- Ties a lantern's domed chimney cap down to the roof, out of sight inside a chimney of 47 mm bore.
- Upper end: joined for good to the inside of the cap, at its centre. The cap is 1.2 mm aluminium with an inside radius of 48.3 mm; the highest point of that inside is 55 mm above the roof plate.
- Lower end: stands on the roof plate, 3 mm thick, and is pulled against it by an M6 × 12 screw from below with a 0.7 mm toothed washer.
- The screw must clamp firm metal and not crush the thin chimney.
- Load: the screw's tightening, and wind on the cap.
- 3,000 a year, in damp air.

A solid post from plate to cap takes the screw's clamping itself, which spares the thin tube around it. I turn it from 12 mm 6061-T6 bar: aluminium, so that it welds to the cap, and a stock diameter that leaves 3 mm of wall around the M6 thread.

Its length comes from the dome. At 6 mm from the axis the inside is 0.4 mm below the top, so the boss is 54.6 mm long and touches with its rim, where the weld goes.

The screw enters 12 − 3 − 0.7 = 8.3 mm, about 1.4 diameters. The thread is 12 mm deep, so the screw cannot bottom before it clamps, and the drill goes to 15 mm to give the tap its run-out. A 0.5 mm chamfer on the lower rim lets the end sit flat.

The model, in FreeCAD:

```python
"""Cap boss, drawn upside down: its lower end, which stands on the roof plate, is at z = 0 and faces up."""

from math import sqrt

import FreeCAD as App
import Part
from FreeCAD import Vector

ROOF_Z = 402
CAP_D = 70
CAP_RISE = 14.5
CAP_Z = 457
SPUN_T = 1.2
BOSS_D = 12
BOSS_THREAD = 6
BOSS_TAP = 12
BOSS_DRILL = 15
CAP_R = (CAP_D**2 / 4 + CAP_RISE**2) / (2 * CAP_RISE) - SPUN_T  # inside of the dome
BOSS_H = CAP_Z - CAP_R + sqrt(CAP_R**2 - BOSS_D**2 / 4) - ROOF_Z

origin = Vector(0, 0, 0)
down = Vector(0, 0, -1)

boss = Part.makeCylinder(BOSS_D / 2, BOSS_H, origin, down)
rim = [e for e in boss.Edges if abs(e.CenterOfMass.z) < 1e-6]
boss = boss.makeChamfer(0.5, rim)

drill = Part.makeCylinder((BOSS_THREAD - 1) / 2, BOSS_DRILL, origin, down)
thread = Part.makeCylinder(BOSS_THREAD / 2, BOSS_TAP, origin, down)  # M6
boss = boss.cut(drill).cut(thread)

result = boss
Part.show(result)
```
